A platform truck hangs on four leaf springs. The rear eye of each spring must swing as the spring flattens, so a pair of links joins it to a post on the frame. Design the link.

- Two parallel pins, 60 mm apart, one through the spring eye and one through the post. The post is 50 wide, the eye 49.6.
- Each pin has a 15.94 journal, 56.5 long between its head and a shoulder, with an M12 thread and nut beyond the shoulder. The pins point opposite ways.
- Each link is held tight against the shoulder of one pin and swings freely under the head of the other. The side play left at the post is 0.5.
- Load: 2.9 kN along each link, shock included, pushing the pins together.
- Indoor floors, greased pins.
- 160 a year.

The journal fixes the thickness: 56.5 less the 50 mm post and 0.5 of play leaves 6 mm. I take S355 plate, laser-cut, with the holes drilled and reamed in a jig so that every pair has the same 60 mm centres.

The two holes differ because the two ends do different work. One is 12.2, so it passes the M12 thread but not the shoulder, and the nut clamps the link there. The other is 16 and turns on the 15.94 journal. One pattern serves both sides, turned end for end.

The outline is a plain slot shape, 36 wide with round ends. The load pushes the pins together, so it runs through the full plate between the holes: 36 x 6 = 216 mm², and 2.9 kN gives 13 MPa. The pin presses on 16 x 6 mm at 30 MPa. Both are low for S355. Nor will the link buckle: for a strut 60 long, clamped at one end and free at the other, Euler's load is 93 kN.

The model, in CadQuery:

```python
"""Shackle."""

import cadquery as cq

CLEAR = {3: 3.4, 4: 4.5, 6: 6.6, 8: 9, 10: 11, 12: 12.2, 14: 15}
SHACKLE_L = 60
SHACKLE_T = 6
EYE_PIN_D = 16

part = (
    cq.Workplane("XY")
    .center(0, SHACKLE_L / 2)
    .slot2D(SHACKLE_L + 36, 36, 90)
    .extrude(SHACKLE_T / 2, both=True)
)
for d, y in ((EYE_PIN_D, 0), (CLEAR[12], SHACKLE_L)):
    part = part.faces(">Z").workplane(origin=(0, y, 0)).hole(d)

result = part
```
